Back plate that carries all the equipment of an indoor wall-mounted transfer switch; 20,000 a year. (X, Y) in mm from its lower left corner.
- Wall: M8 bolts at X 16, 338; Y 10, 210.
- M4 screws from the front. Breakers: X 29, 54, 209, 234; Y 54, 166. Motor frame: X 115, 173; Y 53, 167. Controller: (296, 85), (296, 137), (349, 40), (349, 182).
- Wires need 20 mm behind the equipment. Grommets: eight of 6 mm at Y 191, every 25 mm from X 16.5 and from 196.5; one of 20 mm at (167.5, 76).
- Plug openings: 22 x 32 at (312.5, 50.8) and (312.5, 171.2), 17 x 18 at (302, 111), 15 x 15 at (356, 66).
- Other holes: 10 mm at (329, 111) for the sprue stub on the controller's back; 13 mm at (91.5, 176) and (271.5, 176), by the breakers' neutral poles.
- Installer's cable tie: at the left edge, Y 88.5.
- Earth: M6 x 12 screw, 3.2 mm of washers, at (144.5, 9.5).
- Load 6.5 kg; weigh at most 2 kg.
- Too long for our edge-breaking tumbler.

The wires need a space behind a flat seat, so the plate is a hat section: its deck stands 25 mm off the wall over a hollow 23 mm deep. It is 2 mm DC01 from a progressive die, powder coated, and weighs about 1.5 kg. At 3 mm it would weigh about 2.2 kg, over the limit.

The keyholes are 10 mm wide with 13 mm eyes. A hexagon M8 head doesn't pass those, so such bolts go in with the plate held in place. Drawn collars give the motor frame's and controller's screws 3.7 mm of thread instead of 2; the breakers' holes take clinch nuts.

The earth screw sits on a strip pressed 7.2 mm forward. Its end then stays 2 + 7.2 + 3.2 - 12 = 0.4 mm off the wall. Powder would insulate the earth, so both faces of this strip are masked round the hole, and the nut is pressed into bare steel. The tapped collars and the breakers' nut holes are masked too, since their screws earth the equipment.

The strip for the installer's cable tie is pressed back 3 mm, which leaves a gap of 3 - 2 = 1 mm, less the powder. Between plain slits that is too tight for a common tie, which is about 1 mm thick, and pressing the strip further back would take from the wires' 23 - 3 = 20 mm. So a slot 2 mm wide runs along each side of the strip, which is 4 mm wide. This opens the tie's way to √(2² + 1²) = 2.2 mm, less the powder. The left slot leaves 2 mm of deck at the plate's edge, as much as the sheet is thick; a narrower land could bend in the die.

The 6 mm grommet holes lie 1.5 mm from a bend and are drilled after bending, which would distort them. Since the plate can't be tumbled, its drawing calls for edges broken 0.25 mm.

The part in FreeCAD (millimetres):

```python
"""Base plate."""

import math
import FreeCAD as App
import Part
from FreeCAD import Vector


def shifted(places, by):
    return [(x + by[0], y + by[1]) for x, y in places]


PLATE_W, PLATE_H, PLATE_T, PLATE_BEND, PLATE_CORNER = 375, 220, 2, 1.5, 5
PLATE_BREAK = 0.25  # the cut edges that hands and cables meet are broken
DECK_DEPTH, DECK_H = 25, 178
MID = PLATE_H / 2
KEYHOLE_W, KEYHOLE_EYE, KEYHOLE_RUN = 10, 13, 21
KEYHOLES = [(x, y) for x in (16, 338) for y in (10, 210)]
EARTH_AT = (144.5, 9.5)
EARTH_RISE, EARTH_BRIDGE = 7.2, (40, 15)  # the earth screw stays off the wall even without a cable lug; the bridge is as long as that rise needs
GROMMET_Y = 81
GROMMET_HOLE = 6
NEUTRAL_HOLE_Y, NEUTRAL_HOLE = 66, 13
TIE_BRIDGE_AT, TIE_BRIDGE_DROP, TIE_BRIDGE = (6, 88.5), 3, (17, 4)  # pressed back at the left edge, for the installer's cable tie
TIE_SLOT_W, TIE_SLOT_L = 2, 19  # along both sides of that strip; the tie passes through them
CLINCH_NUTS = {4: (7.9, 5.4, 2), 6: (11, 8.7, 4)}  # thread: body, hole and height
BREAKER_X = (41.5, 221.5)
POLE_PITCH = 25
POLES = [POLE_PITCH * k for k in (-1, 0, 1, 2)]
NEUTRAL = POLES[3]
MOUNT_X, MOUNT_Y = POLE_PITCH / 2, 56
MOUNTS = [(x, y) for y in (MOUNT_Y, -MOUNT_Y) for x in (-MOUNT_X, MOUNT_X)]
SHAFT_X = sum(BREAKER_X) / 2
SHEET_COLLAR = 1.7
MOTOR_X = 12.5
FRAME_SCREWS = [(MOTOR_X + x, y) for x in (-29, 29) for y in (-57, 57)]
DECK_WAY, DECK_WAY_HOLE = (36, -34), 20  # the plugs of the motor unit pass its grommet
CONTROLLER_AT = (329, 111)
SPRUE_HOLE = 10  # in the deck, round the stub of the sprue in the middle of the case's back
BOX_SCREWS = [(x, side * y) for x, y in ((-33, 26), (20, 71)) for side in (-1, 1)]
HEADERS = {"I": (-19, -60.2), "II": (-19, 60.2), "motor": (-27, 0), "switches": (27, -45)}
WINDOW_SIZES = [(22, 32, 2.5), (22, 32, 2.5), (17, 18, 0), (15, 15, 0)]  # width, height and offset: a sensing plug reaches 3.8 to the left of its pins and 11.2 to the right
PLUG_WINDOWS = [(wide, high, (x + offset, y)) for (x, y), (wide, high, offset) in zip(HEADERS.values(), WINDOW_SIZES)]
DECK_SCREWS = shifted(FRAME_SCREWS, (SHAFT_X, MID)) + shifted(BOX_SCREWS, CONTROLLER_AT)


def disc(d, at, low, high):
    """An upright cylinder from one height to another."""
    return Part.makeCylinder(d / 2, high - low, Vector(at[0], at[1], low))


def outline(corners):
    """A flat face from its corners, each given as a point and the radius that rounds it."""
    bends = []
    for k, (p, r) in enumerate(corners):
        if r:
            a = (corners[k - 1][0] - p).normalize()
            b = (corners[(k + 1) % len(corners)][0] - p).normalize()
            half = a.getAngle(b) / 2
            reach = r / math.tan(half)
            middle = p + (a + b).normalize() * (r / math.sin(half) - r)
            bends.append((p + a * reach, middle, p + b * reach))
        else:
            bends.append((p, None, p))
    edges = []
    for k, (start, middle, end) in enumerate(bends):
        edges.append(Part.LineSegment(bends[k - 1][2], start).toShape())
        if middle is not None:
            edges.append(Part.Arc(start, middle, end).toShape())
    return Part.Face(Part.Wire(edges))


def keyhole(x, y, z):
    """A keyhole through the sheet under z, with its eye on the right."""
    r, eye = KEYHOLE_W / 2, KEYHOLE_EYE / 2
    eye_x = x + KEYHOLE_RUN
    neck = eye_x - math.sqrt(eye**2 - r**2)
    wire = Part.Wire([
        Part.LineSegment(Vector(x, y + r, z), Vector(neck, y + r, z)).toShape(),
        Part.Arc(Vector(neck, y + r, z), Vector(eye_x + eye, y, z), Vector(neck, y - r, z)).toShape(),
        Part.LineSegment(Vector(neck, y - r, z), Vector(x, y - r, z)).toShape(),
        Part.Arc(Vector(x, y - r, z), Vector(x - r, y, z), Vector(x, y + r, z)).toShape(),
    ])
    return Part.Face(wire).extrude(Vector(0, 0, -PLATE_T))


def window(wide, high, at, r):
    """A rounded rectangle through the deck."""
    corners = [(Vector(at[0] + i * wide / 2, at[1] + j * high / 2, -PLATE_T), r)
               for i, j in ((-1, -1), (1, -1), (1, 1), (-1, 1))]
    return outline(corners).extrude(Vector(0, 0, PLATE_T))


def hump(foot, depth, width, rise):
    """A bar along X with ends that slope at 45 degrees."""
    side = [(foot, depth, 0), (foot - rise, depth + rise, 1), (rise - foot, depth + rise, 1), (-foot, depth, 0)]
    return outline([(Vector(x, -width / 2, z), r) for x, z, r in side]).extrude(Vector(0, width, 0))


def lanced_bridge(plate, place, span, width, rise):
    """A strip that is slit along both sides and pressed out of that face of the plate."""
    mitre = PLATE_T / 2 * math.tan(math.radians(45 / 2))
    outer = hump(span / 2 + mitre, 0, width, rise)
    outer = outer.makeChamfer(PLATE_BREAK, [e for e in outer.Edges
                                            if e.BoundBox.YLength < 0.01 and e.BoundBox.ZMax > 0.01])
    inner = hump(span / 2 - mitre, -PLATE_T, width, rise)
    plate = plate.fuse(outer.transformed(place.toMatrix())).removeSplitter()
    return plate.cut(inner.transformed(place.toMatrix())).removeSplitter()


flange = PLATE_T - DECK_DEPTH
near, far = MID - DECK_H / 2, MID + DECK_H / 2
inside, outside = PLATE_BEND, PLATE_BEND + PLATE_T
section = [
    (0, flange, 0), (near, flange, inside), (near, 0, outside),
    (far, 0, outside), (far, flange, inside), (PLATE_H, flange, 0),
    (PLATE_H, -DECK_DEPTH, 0), (far - PLATE_T, -DECK_DEPTH, outside), (far - PLATE_T, -PLATE_T, inside),
    (near + PLATE_T, -PLATE_T, inside), (near + PLATE_T, -DECK_DEPTH, outside), (0, -DECK_DEPTH, 0),
]
plate = outline([(Vector(0, y, z), r) for y, z, r in section]).extrude(Vector(PLATE_W, 0, 0))

corners = [e for e in plate.Edges
           if e.BoundBox.XLength < 0.01 and abs(e.CenterOfMass.y - MID) > MID - 0.01]
plate = plate.makeChamfer(PLATE_CORNER, corners)
rim = [e for e in plate.Edges
       if abs(e.Length - PLATE_T) > 0.01
       and (e.BoundBox.XLength < PLATE_W / 2 or abs(e.CenterOfMass.y - MID) > MID - 0.01)]
plate = plate.makeChamfer(PLATE_BREAK, rim)

holes = [keyhole(x, y, flange) for x, y in KEYHOLES]  # keyholes for M8 bolts
for x in BREAKER_X:
    for pole in POLES:
        holes.append(disc(GROMMET_HOLE, (x + pole, MID + GROMMET_Y), -PLATE_T, 0))
    holes.append(disc(NEUTRAL_HOLE, (x + NEUTRAL, MID + NEUTRAL_HOLE_Y), -PLATE_T, 0))
holes.append(disc(DECK_WAY_HOLE, (SHAFT_X + DECK_WAY[0], MID + DECK_WAY[1]), -PLATE_T, 0))
for wide, high, at in PLUG_WINDOWS:  # the plugs follow the controller through these as it is lifted off
    holes.append(window(wide + 4, high + 4, shifted([at], CONTROLLER_AT)[0], 4))
holes.append(disc(SPRUE_HOLE, CONTROLLER_AT, -PLATE_T, 0))
# both tie slots in one; the strip between them is put back below
holes.append(window(TIE_BRIDGE[1] + 2 * TIE_SLOT_W, TIE_SLOT_L, TIE_BRIDGE_AT, 1))
plate = plate.cut(holes)
plate = plate.makeChamfer(PLATE_BREAK, [e for face in plate.Faces for wire in face.Wires
                                        if not wire.isSame(face.OuterWire) for e in wire.Edges])

# keeps the earth screw's clinch nut off the wall
plate = lanced_bridge(plate, App.Placement(Vector(*EARTH_AT, flange), App.Rotation()), *EARTH_BRIDGE, EARTH_RISE)
# the strip between the tie slots, which runs 1 mm into the deck at each end
strip = Part.makeBox(TIE_BRIDGE[1], TIE_SLOT_L + 2, PLATE_T,
                     Vector(TIE_BRIDGE_AT[0] - TIE_BRIDGE[1] / 2, TIE_BRIDGE_AT[1] - TIE_SLOT_L / 2 - 1, -PLATE_T))
plate = plate.fuse(strip).removeSplitter()
plate = lanced_bridge(plate, App.Placement(Vector(*TIE_BRIDGE_AT, -PLATE_T), App.Rotation(Vector(1, 1, 0), 180)),
                      *TIE_BRIDGE, TIE_BRIDGE_DROP)

holes = [disc(CLINCH_NUTS[6][1], EARTH_AT, -DECK_DEPTH, 0)]
for x in BREAKER_X:  # the holes of the clinch nuts keep their square edges
    holes += [disc(CLINCH_NUTS[4][1], at, -PLATE_T, 0) for at in shifted(MOUNTS, (x, MID))]
plate = plate.cut(holes)

# collars drawn down from the deck, and tapped through
lip = -PLATE_T - SHEET_COLLAR
collar_d = 4 + PLATE_T
plate = plate.fuse([disc(collar_d, at, lip, -PLATE_T) for at in DECK_SCREWS]).removeSplitter()
plate = plate.cut([disc(4, at, lip, 0) for at in DECK_SCREWS])
# the collars stand in the wire way
lips = [e for e in plate.Edges
        if isinstance(e.Curve, Part.Circle)
        and abs(e.CenterOfMass.z - lip) < 0.001 and abs(e.Length - math.pi * collar_d) < 0.001]
plate = plate.makeChamfer(PLATE_BREAK, lips)

result = plate
Part.show(result)
```
